- Connects a turning lift screw to the sheet-metal chassis that it raises and lowers by 70 mm.
- Screw: stainless steel, Tr10x2, greased. It has a stop collar below and a stop washer above, 86 mm apart face to face; this part must meet both. The thread begins 3.5 mm above the collar.
- Datum: the screw's axis. The chassis has a flat upright wall 20.5 mm in front of it, 1.5 mm thick, with two 4.5 mm holes at 7 mm to either side, level with this part's mid-height. M4 x 8 screws come through from the front.
- Load: 45 N in use, 145 N when somebody leans on the machine. When the crank is forced, about 600 N between screw and stop, and 1 N·m of torque.
- It must not seize after years of occasional use.
- Yearly need: 1,000.

The stops are 86 mm apart and the travel is 70, so the nut is 16 mm high. On the lower collar it loses 3.5 mm of thread, which leaves 12.5 mm, or six turns. At 45 N the flanks then see 45/(6.25 x π x 9 x 1) = 0.25 MPa, and at 600 N 3.4 MPa. Brass runs well on greased stainless steel at such pressures and doesn't gall.

A flat bar of C360, 25 by 16 mm, needs only sawing, drilling and tapping. Cut 30 mm long, it reaches from the chassis wall to 9.5 mm behind the axis, which leaves 4.5 mm behind the thread.

Two M4 threads, 8 mm deep, enter the front face at mid-height. The 600 N run from stop to thread through the nut alone, so the wall's screws see only the weight and the torque. The weight tips the nut about its edge: 145 x 20.5/8 = 372 N on both screws. The torque adds 1,000/19.5 = 51 N on one, well within an M4. The wall's 4.5 mm holes let the nut settle on the screw before it is tightened.

CAD program (CadQuery, mm):

```python
"""Lift nut."""

import cadquery as cq

SIDES = (1, -1)
PITCH = {3: 0.5, 4: 0.7, 6: 1}  # metric coarse threads
SHEET = 1.5  # thickness of the chassis wall
LIFT_X = 25.5
SCREW_D = 10
NUT_L, NUT_W, NUT_H, NUT_SCREW_Y, NUT_THREAD_L = 30, 25, 16, 7, 8
WALL = 2.5
NOTCH_X = 50
WEB_X = NOTCH_X - WALL


def tapped(body, plane, points, d, depth):
    """Blind threads; the tap drill runs two pitches further."""
    return (
        body.copyWorkplane(plane)
        .pushPoints(points)
        .hole(d, depth)
        .copyWorkplane(plane)
        .pushPoints(points)
        .hole(d - PITCH[d], depth + 2 * PITCH[d])
    )


NUT_FACE = WEB_X - SHEET - LIFT_X

nut = (
    cq.Workplane("XY", origin=(NUT_FACE - NUT_L, 0, 0))
    .box(NUT_L, NUT_W, NUT_H, centered=(False, True, False))
    .copyWorkplane(cq.Workplane("XY", origin=(0, 0, NUT_H)))
    .pushPoints([(0, 0)])
    .hole(SCREW_D)
)
nut = tapped(
    nut,
    cq.Workplane("YZ", origin=(NUT_FACE, 0, NUT_H / 2)),
    [(s * NUT_SCREW_Y, 0) for s in SIDES],
    4,
    NUT_THREAD_L,
)

result = nut
```
